- Hides the neck joint of a robot's head and keeps fingers out of it. It turns with the neck.
- Datum: turning axis, underside of the neck's flange; y rearward, z up, mm.
- Flange: 38 across, 7 thick. The shaft below it is 23.5 across.
- A yoke, 26 wide and 30 long, stands on the flange; leads run behind it.
- The head nods about a cross axis at y -24, z 59. Its underside is a ball of radius 48 about that axis.
- The ball has a slot for the yoke, 31 wide at the back. With the head level, the slot's upper end lies 12 below the axis there. The head nods 11 degrees down and 31 up.
- Ahead of the neck the head's underside is open, 49 wide, as far as its front rim. With the head level, the rim's lower edge lies at y -43, z 3.
- Below, the neck turns inside a fixed hole of 48.
- It can be slipped on from below before the shaft is fitted. 2,000 a year.

A ball moving in a cup hides the joint from behind at every angle, so the cover is a cup with a spherical socket of radius 48.8. That leaves 0.8 to the head, too little for a finger and enough to avoid rubbing.

The cup is 45.4 across at its foot, 1.3 clear of the fixed hole, with a 2.5 wall. Its floor has a 23.8 hole, slips up over the shaft and is bonded under the flange. No screws are needed for a part that carries nothing.

Nodding fully down brings the slot's end up to 3 below the axis, above what a plain cup would cover at the back. A cowl 2 thick therefore rises behind the ball to 0.6 below the axis. It is 35 to 36.5 wide, overlapping the slot by about 2 each side.

Ahead of the neck the cup alone would not keep fingers out. From the cup to the head's front rim there would be a gap of 20 with the head level and 47 fully up, closing to 9 fully down, so a finger could enter and be nipped. Fabric alone would give under a finger and still let it be nipped. The designer of the head's rim is therefore asked for a notch in its underside, 49 wide and running 18 forward from its lower edge. The gap then closes only to 27 and opens to 65. An elastic fabric gaiter spans it, knitted from polyamide and elastane: 0.5 thick and 59 wide, with a lap of 5 on each side. Three layers of it, folded into the 27, leave 25.5, above the 25 that spares a finger. It is bonded inside the front and sides of the notch before the head is closed, and to the outside of the cup's front edge once the cover is on. There it leaves 0.6 to the fixed hole. The model still lacks both the notch and the gaiter. Until both are fitted, the gap closes to 9 and can nip a finger.

Moulded in dark ABS, it widens upward by 0.6 degrees, so a tapered core leaves socket and inside in one draw.

CAD program (build123d, mm):

```python
"""Neck cover. The dark neck, a cup under the sleeve's flange. The head's hood rides in its socket, and its cowl keeps fingers out of the hood's slot behind the neck at every nod. Ahead of the neck a fabric gaiter, not drawn here, is to do so, bonded to the outside of the cup's front edge and inside a notch that the head's rim still needs. Heights are the robot's: the flange's underside, the brief's datum, is at z 1153."""

import math
from build123d import *

THIN = 2.5  # small shells
NOD_AHEAD = 24
NOD_Z = 1212
HOOD_R = 48
STEM_D = 46
X, Y, Z = Vector(1, 0, 0), Vector(0, 1, 0), Vector(0, 0, 1)


def level(z):
    return lambda x, y: Vector(x, y, z)


def outline(*runs, place):
    """A closed wire: a pair is a corner, a list of pairs is a smooth curve."""
    runs = [[place(*p) for p in run] if isinstance(run, list) else [place(*run)] for run in runs]
    edges = []
    for run, following in zip(runs, runs[1:] + runs[:1]):
        edges += [Edge.make_spline(run)] if len(run) > 1 else []
        edges += [Edge.make_line(run[-1], following[0])] if (run[-1] - following[0]).length > 1e-6 else []
    return Wire(edges)


def peg(at, way, d, length, draft=0.0):
    """A cylinder from at along way; with draft it widens as it goes."""
    plane = Plane(Vector(at), z_dir=Vector(way))
    return Solid.make_cone(d / 2, d / 2 + length * math.tan(math.radians(draft)), length, plane) if draft else Solid.make_cylinder(d / 2, length, plane)


def creases(body, hollow=True):
    """The edges where two faces of a body meet in an inside corner, or else in an outside one."""
    sides = {}
    for face in body.faces():
        for edge in face.edges():
            sides.setdefault(edge, []).append((face.normal_at(edge @ 0.5), edge % 0.5))
    return ShapeList(edge for edge, met in sides.items() if len(met) == 2 and met[0][0].cross(met[1][0]).dot(met[0][1]) * (-1 if hollow else 1) > 0.4)


def both_sides(points):
    return points + [(-x, y) for x, y in points[::-1]]


def rounded(points, r):
    face = Face(outline(*points, place=level(0)))
    return face.fillet_2d(r, face.vertices())


def holes(points, d, z0, z1):
    return [peg((x, y, z0), Z, d, z1 - z0) for x, y in points]


SHOULDER_D = 23.5
FLANGE_Z = 1153
FLANGE_T = 7
COVER_FOOT, COVER_TOP, SOCKET_R = FLANGE_Z - THIN, NOD_Z - 0.6, HOOD_R + 0.8
COVER_CORNER = 1  # clear of the sleeve's flange
COWL_W, COWL_T = (35, 36.5), 2  # the neck cover's tongue behind the hood, at its root and its top
YOKE_Z = FLANGE_Z + FLANGE_T
YOKE_FOOT = 5


def neck_socket(grow=0.0):
    return Pos(0, -NOD_AHEAD, NOD_Z) * Solid.make_sphere(SOCKET_R + grow, Plane(Vector(), Z, X))


def neck_cup(inset=0.0):
    """The neck widens upward; with inset, the room inside it."""
    return peg((0, 0, COVER_FOOT + inset), Z, STEM_D - 0.6 - 2 * inset, COVER_TOP - COVER_FOOT, 0.6)


def cowl_outline():
    return Plane.XZ * rounded(both_sides([(COWL_W[0] / 2, YOKE_Z + YOKE_FOOT), (COWL_W[1] / 2, COVER_TOP)]), 5)


with BuildPart() as cover:
    extrude(cowl_outline(), HOOD_R, Y)
    add(neck_socket(COWL_T), mode=Mode.INTERSECT)
    add(neck_cup())
    add([neck_cup(THIN), neck_socket()], mode=Mode.SUBTRACT)
    fillet(creases(cover.part).group_by(Axis.Z)[0], COVER_CORNER)
    add(holes([(0, 0)], SHOULDER_D + 0.3, COVER_FOOT, FLANGE_Z), mode=Mode.SUBTRACT)

result = cover.part
```
